Design the sleeve on which the folding tools of a bicycle multi-tool turn. It passes through two plates 29 mm apart, each with a 6 mm hole and an outer recess 10.5 mm across whose floor lies 3.5 mm from the inner face; tool eyes with a 6.1 mm bore turn on it, and an M4 screw, 8 mm long under its head, enters from the opposite recess and must clamp the whole stack. The worst load is a 20 N m couple from an eye centred 10.3 mm from the plate at the sleeve's headed end, the joint must be adjustable with a 3 mm hex key, it will meet rain, and 200,000 are needed a year.

If the sleeve alone carries the couple, its peak bending is 20 x 18.7 / 29 = 12.9 N m. At 5.9 mm diameter that gives 640 MPa, so it is made of boron steel 23MnB4 hardened to class 10.9, which yields at 940 MPa. The same diameter leaves 0.2 mm of play in the eyes.

The recess floors are 36 mm apart and the sleeve is 35 mm long. It therefore ends 1 mm short of the screw's head, and tightening squeezes the stack instead of the sleeve.

The end is tapped M4 for 9 mm, of which the screw uses 7 mm. The drilling stops at 13 mm, well short of the section with the highest bending, which stays solid.

Cold heading suits the volume and forms the 9.5 mm domed head with its socket, 3.05 mm across flats and 2 mm deep. Chrome plating keeps off rust.

The model, in FreeCAD:

```python
"""Pivot sleeve."""

import FreeCAD as App
import Part
from FreeCAD import Vector
from math import cos, radians, sin, sqrt, tan

ROOM = 29  # between the plates
PLATE_T = 4.5
RECESS_DEPTH = 1
HEAD_D, HEAD_H, HEAD_RIM, DOME_R = 9.5, 2.7, 0.9, 6.5
SOCKET_AF, SOCKET_DEPTH, SOCKET_CONE = 3.05, 2, 0.4  # for a 3 mm key of ISO 2936
SLEEVE_D, TAKE_UP = 5.9, 1  # the sleeve ends short of the screw's head, so the stack is clamped
SLEEVE_L = ROOM + 2 * (PLATE_T - RECESS_DEPTH) - TAKE_UP
SCREW_D = 4
SCREW_PITCH = 0.7
TAP_DEPTH, DRILL_DEPTH = 9, 13
CHAMFER = 0.3  # ends and thread mouths


def corners(across_flats):
    return across_flats / cos(radians(30))


def head_profile():
    """The button head in r and z, from its axis to its rim: socket floor, pilot of the socket, crown."""
    floor, pilot = HEAD_H - SOCKET_DEPTH, SOCKET_AF / 2 - 0.1
    return [(0, floor - SOCKET_CONE), (pilot, floor), (pilot, HEAD_H), (corners(SOCKET_AF) / 2 + 0.1, HEAD_H)]


def make_headed(shank):
    """A button head with a hex socket, bearing on z = 0, over a shank given as (r, z) from the head down."""
    profile = [(HEAD_D / 2, HEAD_RIM), (HEAD_D / 2, 0), *shank, *head_profile()]
    points = [Vector(x, 0, z) for x, z in profile]

    crown, rim = points[-1], points[0]
    chord = rim - crown
    sagitta = DOME_R - sqrt(DOME_R**2 - (chord.Length / 2) ** 2)
    middle = (crown + rim) * 0.5 + Vector(-chord.z, 0, chord.x).normalize() * sagitta
    dome = Part.Arc(crown, middle, rim).toShape()

    wire = Part.Wire(Part.makePolygon(points).Edges + [dome])
    body = Part.Face(wire).revolve(Vector(0, 0, 0), Vector(0, 0, 1), 360)

    socket_r = corners(SOCKET_AF) / 2
    hexagon = [
        Vector(socket_r * cos(radians(a)), socket_r * sin(radians(a)), HEAD_H - SOCKET_DEPTH)
        for a in range(0, 360, 60)
    ]
    socket = Part.Face(Part.makePolygon(hexagon + hexagon[:1])).extrude(Vector(0, 0, SOCKET_DEPTH))
    return body.cut(socket)


r, thread, drill, end = SLEEVE_D / 2, SCREW_D / 2, (SCREW_D - SCREW_PITCH) / 2, -SLEEVE_L
hole = [(thread + CHAMFER, end), (thread, end + CHAMFER), (thread, end + TAP_DEPTH), (drill, end + TAP_DEPTH),
        (drill, end + DRILL_DEPTH - drill * tan(radians(31))), (0, end + DRILL_DEPTH)]

result = make_headed([(r, 0), (r, end + CHAMFER), (r - CHAMFER, end), *hole])
Part.show(result)
```
